A rubber shaft seal with two lips needs a running surface on a motor's shaft, and the bearing behind it needs backing.

- Datum: the shaft's shoulder at the drive end, distances backward.
- The shaft is 17 k6 (17.001 to 17.012 mm) from the shoulder to the bearing's front face at 12 mm. This piece must stay put there without turning.
- The seal is made for a 22 mm shaft and lies from 1.5 to 8.5 mm. It is pushed on last, from the front.
- The bearing's inner ring is 24.4 mm outside; its outer ring must not be touched.
- A customer's hub may bear on the shoulder, so nothing may stand in front of it.
- 6,000 rpm, with paper dust and water at the outer lip.
- One a motor, 4,000 a year.

At 22 mm and 6,000 rpm the lips rub at 6.9 m/s, with dust under them. A soft surface would soon be grooved, so I use 100Cr6 hardened to 58 HRC. A separate ring also spares the whole shaft from hardening.

It is 12 mm long and fills the space from bearing to shoulder exactly: it backs the inner ring and ends level with the shoulder. At 22 mm outside it stays within that ring.

The bore is ground to 16.984 to 16.995 mm. On this shaft that is a press of 0.006 to 0.028 mm, which holds it without a key.

The front edge has a long chamfer, 1.5 mm along and 0.6 mm deep, so the lips open gradually as the seal slides on. Other edges are broken by 0.3 mm. The ring is turned, hardened, then plunge ground where the lips run, so that no spiral marks pump grease out.

CAD program (FreeCAD, mm):

```python
"""Collar. Backs the front bearing and carries the seal's lips, which slide on over the long chamfer.

The ring stands on its bearing end, z = 0, which lies 12 mm behind the shaft's shoulder; +z runs forward to the shoulder.
Sizes named "_Z" are places along the motor, counted from its back toward the shaft end.
"""

import FreeCAD as App
import Part
from FreeCAD import Vector

REAR_L, HOUSING_L, FRONT_L = 56, 134, 46
HOUSING_Z = REAR_L
FRONT_Z = HOUSING_Z + HOUSING_L
FACE_Z = FRONT_Z + FRONT_L
EDGE = 0.3
COLLAR_PRESS = 0.015
K6 = 0.01
NOSE_SINK = 1.5  # the seal, and the front shield's nose round it, lie this far behind the shaft's shoulder, so that a hub seated on it runs clear
SEAL = (22, 35, 7)  # DIN 3760 shaft seal
SEAL_WALL = 2
WAVE_GAP = 1.5
FRONT_BEARING = (17, 40, 12, 24.4)  # 6203: bore, outside, width, inner ring
SEAL_Z = FACE_Z - NOSE_SINK - SEAL[2]
WAVE_Z = SEAL_Z - SEAL_WALL - WAVE_GAP


def half_section(*corners):
    """The section of a round piece, from corners (diameter, z)."""
    points = [Vector(d / 2, 0, z) for d, z in corners]
    return Part.Face(Part.makePolygon(points + points[:1]))


FRONT_JOURNAL = FRONT_BEARING[0] + K6
COLLAR_L, COLLAR_BORE = FACE_Z - WAVE_Z, FRONT_JOURNAL - COLLAR_PRESS
COLLAR = [(COLLAR_BORE, EDGE), (COLLAR_BORE + 2 * EDGE, 0), (SEAL[0] - 2 * EDGE, 0), (SEAL[0], EDGE), (SEAL[0], COLLAR_L - 1.5),
          (SEAL[0] - 1.2, COLLAR_L), (COLLAR_BORE + 2 * EDGE, COLLAR_L), (COLLAR_BORE, COLLAR_L - EDGE)]

collar = half_section(*COLLAR).revolve(Vector(0, 0, 0), Vector(0, 0, 1), 360)

result = collar
Part.show(result)
```
